Closes the underside of a bench drill's head, where the mains motor's terminals are. Datum: the head's flat underside, z = 0; x runs from the spindle towards the column.

- The head's outline is 75 mm wide from x 42 to 172, narrowing forward to 38 mm at x 25.
- M3 threads, 8.5 mm deep, at x 68 and 139.5, y ±26.
- A 20 mm column passes through at x 150, y 0, and the head slides on it.
- Motor axis at x 100. Two live terminals reach z = −2 at x 117, y ±8; their leads need 10 mm more to bend.
- The motor's fan needs at least 700 mm² of opening. Fingers must not get in.
- Work lies underneath, so hang down 20 mm at most.
- Must not feed a flame. 8,000 a year.

Live parts behind it settle the material: flame-retardant ABS, moulded with 2 mm walls. The cover is a trough 18 mm deep under the motor, which leaves 14 mm between the terminals and the floor for the leads. Towards the column it is only 5.5 mm deep.

Air passes eighteen slots of 22 × 2.5 mm, about 970 mm² in all. They are far too narrow for a finger; thinner test probes remain to be tried. The slots lie in the flat floor and the tool's halves shut off against each other there, so no slides are needed.

The four screws meet two depths of floor. At the front, wells bring the heads up to 3 mm from the head's face, for M3 × 10 screws. At the rear, short bosses carry them at 9 mm, for M3 × 16. Either way 7 mm of screw enters the thread. The column's hole is 21.2 mm, so the column slides through without rubbing.

CAD program (CadQuery, mm):

```python
"""Lower cover."""

import cadquery as cq

COLUMN_X = 150
COLUMN_D = 20
REAR_X = 172
BODY_Y = 37.5
BODY_X = 42
NOSE_Y = 19
NECK_X = 25
POST_XS = (68, 139.5)
POST_Y = 26
SHELL = 2
TRAY_H, TRAY_RIM_H, TRAY_X0, TRAY_X1, TRAY_BOSS_H = 18, 5.5, 40, 132, 9


def both_sides(half):
    """A closed outline from its half on +y."""
    return [*half, *[(x, -y) for x, y in reversed(half) if y]][::-1]


def tray_body(inset):
    """The lower cover's form: the head's plan, cut to a trough."""
    side, rear, low = BODY_Y - 1 - inset, REAR_X - 0.5 - inset, inset - TRAY_H
    section = [
        (NECK_X + 0.5 + inset, 0),
        (NECK_X + 1 + inset, 0.4 * inset - 5),
        (TRAY_X0 + 0.4 * inset, low),
        (TRAY_X1 - 0.6 * inset, low),
        (TRAY_X1 + 6 - 0.6 * inset, inset - TRAY_RIM_H),
        (rear - 0.3, inset - TRAY_RIM_H),
        (rear, 0),
    ]
    profile = (
        cq.Sketch()
        .polygon([*section, section[0]])
        .vertices()
        .filter(lambda v: v.Y < -1 and abs(v.X - TRAY_X1 - 6) > 2)
        .fillet(4 - inset)
    )
    trough = cq.Workplane("XZ").placeSketch(profile).extrude(BODY_Y, both=True)

    outline = both_sides([
        (NECK_X - 3, NOSE_Y - 4.5 - 1.5 * inset),
        (BODY_X + 0.4 * inset, side),
        (rear + 1, side),
    ])
    plan = cq.Sketch().polygon([*outline, outline[0]]).vertices(">X").fillet(11 - inset)
    return cq.Workplane("XY").placeSketch(plan).extrude(-TRAY_H, taper=2).intersect(trough)


VENTS = [(x, y) for x in range(78, 127, 6) for y in (-14, 14)]

front, rear = ([(x, -POST_Y), (x, POST_Y)] for x in POST_XS)
floor = cq.Workplane("XY", origin=(0, 0, -TRAY_H))

hollow = (
    tray_body(SHELL)
    .cut(floor.pushPoints(front).circle(10.6 / 2).extrude(TRAY_H, taper=1.5))
    .cut(
        cq.Workplane("XY", origin=(0, 0, -TRAY_BOSS_H))
        .pushPoints(rear)
        .circle(7 / 2)
        .extrude(TRAY_BOSS_H, taper=1)
    )
)
tray = (
    tray_body(0)
    .cut(hollow)
    .union(
        cq.Workplane("XY", origin=(0, 0, -TRAY_RIM_H))
        .pushPoints(rear)
        .circle(7.2 / 2)
        .extrude(-(TRAY_BOSS_H - TRAY_RIM_H), taper=2)
    )
    .cut(floor.pushPoints(front).circle(7 / 2).extrude(TRAY_H - 3, taper=1.5))
    .cut(cq.Workplane("XY").pushPoints(front + rear).circle(1.7).extrude(-TRAY_BOSS_H))
    .cut(
        cq.Workplane("XY")
        .pushPoints([(COLUMN_X, 0)])
        .circle(COLUMN_D / 2 + 0.6)
        .extrude(-TRAY_RIM_H)
    )
    .cut(floor.pushPoints(VENTS).slot2D(22, 2.5, 90).extrude(SHELL))
)

result = tray
```
